- Origin: on the forearm's axis, straight above a robot's elbow. x to the rear, y across, z up.
- This body hangs on the elbow, holds the turning forearm, and encloses its gears in oil.
- Forearm bearings: taper cups of 125 mm at x = -253 to -230 and 110 mm at -93 to -73. Steady loads about 1.8 and 1.3 kN.
- Elbow at z = -135: a 38 mm pin enters from each side. The lower arm's cheeks fill |y| = 45 to 75.
- Drive rod: a 32 mm pin at x = 114.6, z = -145. The rod's middle is at y = 18.5 and its near face at y = 30. It pushes and pulls with 21 kN at peak.
- Gears: 58 mm deep in front of x = -14, where a plate with three motors closes the room.
- IP54. Light castings are used as cast, with no heat treatment.
- 1,500 a year; weight here loads every joint below.

Weight at the elbow points to aluminium. The rod's 21 kN is the hard case, because the A356 stays as cast.

The rod pulls between the cheeks, so a keel reaches down there, from y = -10 to 42, and a bridge behind the near cheek joins it to the outer ear. The pin's seat is 64 mm long, from y = 33 to 97. The load acts 46.5 mm from its middle, so the pressure at the mouth is 21,000 / (64 × 32) + 6 × 21,000 × 46.5 / (32 × 64²) = 55 MPa.

Two ears start at |y| = 79, 4 mm outside the cheeks, and hold the elbow pins in seats up to 23 mm long. The gear room's walls are about 11 mm thick.

Ears, keel and hollow body have no common draw, so the housing is cast in a package of cores and machined from several sides. The taper cups' seats are bored 0.04 mm tight, as aluminium grows away from steel when warm.

The part in build123d (millimetres):

```python
"""Arm housing."""

from collections import namedtuple
from math import acos, atan2, cos, degrees, dist, hypot, radians, sin, sqrt, tan
from build123d import *

Teeth = namedtuple("Teeth", "module count shift start end")
Ring = namedtuple("Ring", "bore outside width cup", defaults=[0])  # cup: the width of a taper bearing's outer ring
Cut = namedtuple("Cut", "kind way level spots d depth above cored frame", defaults=[0, 0, 0, 0, Location()])


def polar(radius, angle, centre=(0, 0)):
    return centre[0] + radius * cos(radians(angle)), centre[1] + radius * sin(radians(angle))


def bolt_circle(diameter, count, first=0, centre=(0, 0)):
    return [polar(diameter / 2, first + 360 * k / count, centre) for k in range(count)]


def paired(*spots):
    """Spots or circles, with their mirror images across the first coordinate's axis."""
    return [*spots, *[(a, -b, *rest) for a, b, *rest in spots if abs(b) > 1e-6]]


def abreast(*spots):
    """Spots or circles, with their mirror images across the second coordinate's axis."""
    return [*spots, *[(-a, *rest) for a, *rest in spots]]


def grown(circles, by):
    return [(a, b, r + by) for a, b, r in circles]


def zero_mark(way, level, spot, frame=Location()):
    """A drilled dot. Two face each other across each joint when it stands at zero, and the turn counts are set by them."""
    return Cut("jig", way, level, [spot], 3, 3, frame=frame)


def centres(one, other):
    return one.module * (one.count + other.count) / 2


def between(motor, to_output, to_motor, side):
    """Where a countershaft stands, from its distances to the output at the origin and to the motor."""
    span = hypot(*motor)
    opening = acos((to_output**2 + span**2 - to_motor**2) / (2 * to_output * span))
    return polar(to_output, degrees(atan2(motor[1], motor[0]) + side * opening))


ELBOW_DROP = 135
CRANK, CRANK_DIP = 115, 5  # the short side of the parallelogram
STOCK, DRAFT, LEAD_IN = 3, 2, 0.5
N7, P7 = 0.02, 0.04  # off a bearing's seat; off a roller bearing's in aluminium, or where it turns under its load
MINIATURE = 0.008  # on the shaft and off the seat of a bearing under 20 across
CENTRE = [(0, 0)]
PITCH = {3: 0.5, 4: 0.7, 5: 0.8, 6: 1, 8: 1.25, 10: 1.5, 12: 1.75, 14: 1.5}
TAP_DRILL = {3: 2.5, 4: 3.3, 5: 4.2, 6: 5, 8: 6.8, 10: 8.5, 12: 10.2, 14: 12.5}
PLUG_THREAD = 14  # M14 x 1.5, for the oil plugs
DRILL_POINT, JIG_POINT, TAP_RUNOUT = 140, 118, 2  # degrees; pitches of drilled hole under a thread
BEARINGS = {
    "32928": Ring(140, 190, 32, 25), "32924": Ring(120, 165, 29, 23), "32918": Ring(90, 125, 23, 18),
    "32916": Ring(80, 110, 20, 16), "32914": Ring(70, 100, 20, 16), "22205": Ring(25, 52, 18),
    "30204": Ring(20, 47, 15.25, 12), "BS2 2205": Ring(25, 52, 23), "61828": Ring(140, 175, 18),
    "61808": Ring(40, 52, 7), "61906": Ring(30, 47, 9), "6201": Ring(12, 32, 10),
    "6002": Ring(15, 32, 9), "6001": Ring(12, 28, 8), "698": Ring(8, 19, 6), "HK1412": Ring(14, 20, 12),
}


def blind_seat(size, way, level, at, depth, cored=0, d=None):
    """A bearing's seat, and under it a relief that frees the inner ring. d: of a ring round the bearing."""
    ring, floor = BEARINGS[size], level - depth * int(way[0] + "1")
    relief = round(ring.outside - (ring.outside - ring.bore) / 4)
    fit = N7 if ring.outside > 20 else MINIATURE
    return [Cut("seat", way, level, [at], d or ring.outside - fit, depth, 0, cored), Cut("bore", way, floor, [at], relief, 1, 0, cored)]


LEVER_FACE = 33
ROD_SHANK = 32
ROD_PIN_HEAD = 97
EAR_INSIDE, EAR_FACE = 79, 102
ELBOW = (0, -ELBOW_DROP)
ROD_PIN_AT = polar(CRANK, -CRANK_DIP, ELBOW)
KEEL_ROOT, KEEL_SIDES = [(-160, -78, 8), (-24, -80, 6), (-24, -153, 6)], (-10, 42)
KEEL = [(-70, -112, 16), (*ELBOW, 30), (86, -104, 8), (53, -121, 16)]
ROD_LUG = [(*ROD_PIN_AT, 29), (115, -129, 32), (61, -107, 10), (68, -138, 16)]  # as cast, it bears the rod's peak force at about 60 MPa
NOSE = -268
GEAR_FLOOR = -72
PLATE_FACE = -14
GEAR_BOX = abreast((48, 62, 58), (45, -28, 55))
GEAR_BOX_WALL = 11
PLATE_SCREWS, PLATE_DOWELS = abreast((46, 114), (100, 62), (94, -20), (42, -77)), abreast((97, 22))
TUBE_TEETH, SMALL_COUNTER_PINION_TEETH = Teeth(1.5, 90, -0.4, -68, -49), Teeth(1.5, 12, 0.4, -70, -46)
SMALL_COUNTER_TEETH = Teeth(1, 80, -0.4, -28, -18)
SHORT_PINION_TEETH, LONG_PINION_TEETH = Teeth(1, 12, 0.4, -37, -24), Teeth(1, 12, 0.4, -51, -24)
OUTER_GEAR_TEETH, INNER_GEAR_TEETH = Teeth(1, 90, -0.4, 608, 618), Teeth(1, 69, -0.4, 622, 632)
MOTOR_DROP = 18
WRIST_MOTORS_AT = {4: (0, 56),
                   5: (sqrt(centres(OUTER_GEAR_TEETH, LONG_PINION_TEETH) ** 2 - MOTOR_DROP**2), -MOTOR_DROP),
                   6: (-sqrt(centres(INNER_GEAR_TEETH, SHORT_PINION_TEETH) ** 2 - MOTOR_DROP**2), -MOTOR_DROP)}
COUNTER_4_AT = between(WRIST_MOTORS_AT[4], centres(TUBE_TEETH, SMALL_COUNTER_PINION_TEETH), centres(SMALL_COUNTER_TEETH, SHORT_PINION_TEETH), -1)
LOAD_PAD, LOAD_PAD_FACE = paired((-168, 24, 11), (-104, 24, 11)), 90
FILLER_AT, FILLER_SEAT = (-42, -40), 118
SIDE_PLUGS = [Cut("tap", "+Z", 58, [(-38, 0)], PLUG_THREAD, 18, frame=Pos(0, -48, 62) * Rot(42, 0, 0)),  # level and drain of axis 4
              Cut("tap", "-Y", -103, [(-38, 16)], PLUG_THREAD, 18)]
ARM_HOUSING_HOLES = [*SIDE_PLUGS, zero_mark("-Z", -48, (0, -86), Pos(0, 0, -ELBOW_DROP) * Rot(0, 10, 0)), zero_mark("+Z", 78, (NOSE + 7, 0))]


def ear_cuts(side):
    way = "+Y" if side > 0 else "-Y"
    return [Cut("bore", way, side * (EAR_FACE + STOCK), [ELBOW], 98, STOCK),
            Cut("seat", way, side * EAR_FACE, [ELBOW], 38, 24),
            Cut("tap", way, side * EAR_FACE, bolt_circle(60, 4, 45, ELBOW), 6, 15),
            Cut("tap", way, side * LOAD_PAD_FACE, [circle[:2] for circle in LOAD_PAD], 6, 9)]


ARM_HOUSING_CUTS = [
    Cut("face", "+X", PLATE_FACE, GEAR_BOX, above=STOCK),
    Cut("seat", "+X", GEAR_FLOOR, CENTRE, 110 - P7, 21, cored=98),
    *blind_seat("6001", "+X", GEAR_FLOOR, COUNTER_4_AT, 8),
    Cut("tap", "+X", PLATE_FACE, PLATE_SCREWS, 5, 15),
    Cut("ream", "+X", PLATE_FACE, PLATE_DOWELS, 5, 8),
    Cut("face", "-X", NOSE, [(0, 0, 80)], above=STOCK),
    Cut("seat", "-X", NOSE, CENTRE, 130, 13, cored=112),
    Cut("seat", "-X", NOSE + 13, CENTRE, 125 - P7, 25, cored=112),
    *ear_cuts(-1),
    Cut("bore", "-Y", LEVER_FACE - STOCK, [ROD_PIN_AT], 56, STOCK),
    *ear_cuts(1),
    Cut("bore", "+Y", ROD_PIN_HEAD + STOCK, [ROD_PIN_AT], 42, STOCK),
    Cut("seat", "+Y", ROD_PIN_HEAD, [ROD_PIN_AT], ROD_SHANK, ROD_PIN_HEAD - LEVER_FACE + 1),
    Cut("spot", "+Z", FILLER_SEAT, [FILLER_AT], 22, above=4),
    Cut("tap", "+Z", FILLER_SEAT, [FILLER_AT], PLUG_THREAD, 14),
]
PLANES = {"X": Plane.YZ, "Y": Plane.XZ, "Z": Plane.XY}
WAYS = {sign + name: Vector(*way) * int(sign + "1") for name, way in zip("XYZ", ((1, 0, 0), (0, 1, 0), (0, 0, 1))) for sign in "+-"}


def level_plane(axis, level):
    return Plane(WAYS["+" + axis] * level, PLANES[axis].x_dir, PLANES[axis].z_dir)


def face_place(way, level, spot=(0, 0)):
    """A place at a spot of a face, with z pointing out of it."""
    plane = level_plane(way[1], level)
    return Plane(plane.from_local_coords(tuple(spot[:2])), plane.x_dir, WAYS[way]).location


def belt(circles):
    """The arcs on which a belt lies round the circles: centre, radius, start angle, sweep."""
    middle = [sum(circle[k] for circle in circles) / len(circles) for k in (0, 1)]
    outmost = [max(circles, key=lambda c: c[2] + (c[0] - middle[0]) * cos(radians(a + 0.5)) + (c[1] - middle[1]) * sin(radians(a + 0.5))) for a in range(360)]
    touched = [circle for k, circle in enumerate(outmost) if circle != outmost[k - 1]]
    leaves = [degrees(atan2(b[1] - a[1], b[0] - a[0]) - acos((a[2] - b[2]) / dist(a[:2], b[:2]))) for a, b in zip(touched, touched[1:] + touched[:1])]
    return [(c[:2], c[2], leaves[k - 1], (leaves[k] - leaves[k - 1]) % 360) for k, c in enumerate(touched)]


def outline(circles, axis="Z", level=0):
    """A sketch of the belt round the circles."""
    with BuildSketch(level_plane(axis, level)) as sketch:
        if len(circles) == 1:
            with Locations(circles[0][:2]):
                Circle(circles[0][2])
        else:
            with BuildLine():
                arcs = [CenterArc(*arc) for arc in belt(circles)]
                for arc, following in zip(arcs, arcs[1:] + arcs[:1]):
                    Line(arc @ 1, following @ 0)
            make_face()
    return sketch.sketch


def figure(points, plane, corner=0):
    with BuildSketch(plane) as sketch:
        with BuildLine():
            Polyline(*points, close=True)
        make_face()
        if corner:
            fillet(sketch.vertices(), corner)
    return sketch.sketch


def slab(circles, axis, start, end, draft=DRAFT, edge=0):
    """The outline drawn out from start to end, narrowing by the draft, with its far edge rounded."""
    way = WAYS[("+" if end > start else "-") + axis]
    with BuildPart() as block:
        face = outline(circles, axis, start).face()
        extrude(face if face.normal_at().dot(way) > 0 else -face, abs(end - start), taper=draft)
        if edge:
            fillet(block.faces().sort_by(Axis((0, 0, 0), way))[-1].edges(), edge)
    return block.part


def pad(*sizes, **more):
    add(slab(*sizes, **more))


def pocket(*sizes, **more):
    add(slab(*sizes, **more), mode=Mode.SUBTRACT)


def band(circles, width, start, end):
    """A flat ring that follows the outline, between two heights."""
    with BuildPart() as ring:
        pad(grown(circles, width / 2), "Z", start, end, 0)
        pocket(grown(circles, -width / 2), "Z", start, end, 0)
    return ring.part


def spun(points, axis="Z", corner=0):
    """A solid of revolution through (radius, along the axis), with the corners off the axis rounded."""
    plane, about = {"Z": (Plane.XZ, Axis.Z), "X": (Plane.ZX, Axis.X)}[axis]
    with BuildPart() as solid:
        with BuildSketch(plane) as half:
            add(figure(points, Plane.XY))
            if corner:
                fillet([v for v in half.vertices() if v.X > 0.01], corner)
        revolve(axis=about)
    return solid.part


def drilled(cut):
    """Diameter and full depth of the drill that makes or starts a hole."""
    if cut.kind == "tap":
        return TAP_DRILL[cut.d], cut.depth + TAP_RUNOUT * PITCH[cut.d]
    return (cut.d - 0.2, cut.depth + 1) if cut.kind == "ream" else (cut.d, cut.depth)


def point_length(d, kind="drill"):
    return d / 2 / tan(radians((JIG_POINT if kind == "jig" else DRILL_POINT) / 2))


def machine(cuts):
    """Takes the faces, seats and holes of a list off the part that is being built."""
    for cut in cuts:
        if cut.kind == "face":
            top = cut.level + int(cut.way[0] + "1") * (cut.above + 0.5)
            add(cut.frame * slab(cut.spots, cut.way[1], cut.level, top, 0), mode=Mode.SUBTRACT)
            continue
        r = cut.d / 2
        if cut.kind == "lap":
            add(band(cut.spots, cut.d, cut.level, cut.level - int(cut.way[0] + "1") * cut.depth), mode=Mode.SUBTRACT)
            continue
        mouth = [(r + LEAD_IN, 0), (r, -LEAD_IN)] if cut.kind in ("seat", "ground") else [(r, cut.above)]
        floor = [(r, -cut.depth), (0, -cut.depth)]
        if cut.kind in ("drill", "jig", "ream", "tap"):
            d, depth = drilled(cut)
            floor = [*dict.fromkeys([floor[0], (d / 2, -cut.depth), (d / 2, -depth)]), (0, -depth - point_length(d, cut.kind))]
        hole = spun([(0, mouth[0][1]), *mouth, *floor])
        add([cut.frame * face_place(cut.way, cut.level, spot) * hole for spot in cut.spots], mode=Mode.SUBTRACT)


def arm_housing_skin():
    with BuildPart() as skin:
        add(spun([(0, NOSE - STOCK), (77, NOSE - STOCK), (77, -218), (73, -212), (82, -84), (0, -84)], "X", corner=4))
        pad(GEAR_BOX, "X", PLATE_FACE + STOCK, -88, 1, edge=14)
        pad(abreast((82, -64, 17)), "X", -60, -184, 0, edge=10)
        for side in (1, -1):
            pad([(*ELBOW, 46), (-104, -146, 14), (-170, -72, 12), (-62, -74, 12)], "Y", side * EAR_INSIDE, side * (EAR_FACE - 1), edge=7)
            pad([(*ELBOW, 47)], "Y", side * EAR_INSIDE, side * (EAR_FACE + STOCK))
            pad([(-226, -2, 8), (-176, -66, 9)], "Y", side * 40, side * 88, edge=5)
            pad(LOAD_PAD, "Y", side * 55, side * LOAD_PAD_FACE, edge=3)
        pad([(*ELBOW, 44), *grown(ROD_LUG, 1)], "Y", EAR_INSIDE, EAR_FACE - 2, edge=6)
        pad(ROD_LUG, "Y", EAR_INSIDE, LEVER_FACE + 1, 0)
        pad([KEEL[1], *ROD_LUG], "Y", KEEL_SIDES[1], LEVER_FACE + 1, 0)
        pad(KEEL, "Y", *KEEL_SIDES[::-1], 0)
        blend = slab(grown(KEEL, 6), "Y", LEVER_FACE + 2, LEVER_FACE - 5, 45)
        add(blend & slab([KEEL[1], *ROD_LUG], "Y", LEVER_FACE + 2, LEVER_FACE - 5, 0))
        pad(KEEL_ROOT, "Y", *KEEL_SIDES[::-1], 0)
        pad([(*ROD_PIN_AT, 26)], "Y", LEVER_FACE + 1, LEVER_FACE - STOCK)
    return skin.part


def arm_housing_room():
    with BuildPart() as room:
        add(spun([(0, NOSE - 30), (58, NOSE - 30), (58, -222), (63, -212), (68, -110), (51, -100), (51, -60), (0, -60)], "X"))
        pad(grown(GEAR_BOX, -GEAR_BOX_WALL), "X", PLATE_FACE + STOCK, GEAR_FLOOR, 0.5, edge=3)
    return room.part


def arm_housing_casting():
    with BuildPart() as casting:
        add(arm_housing_skin())
        add(arm_housing_room(), mode=Mode.SUBTRACT)
    return casting.part


with BuildPart() as housing:
    add(arm_housing_casting())
    machine([*ARM_HOUSING_CUTS, *ARM_HOUSING_HOLES])

result = housing.part
```
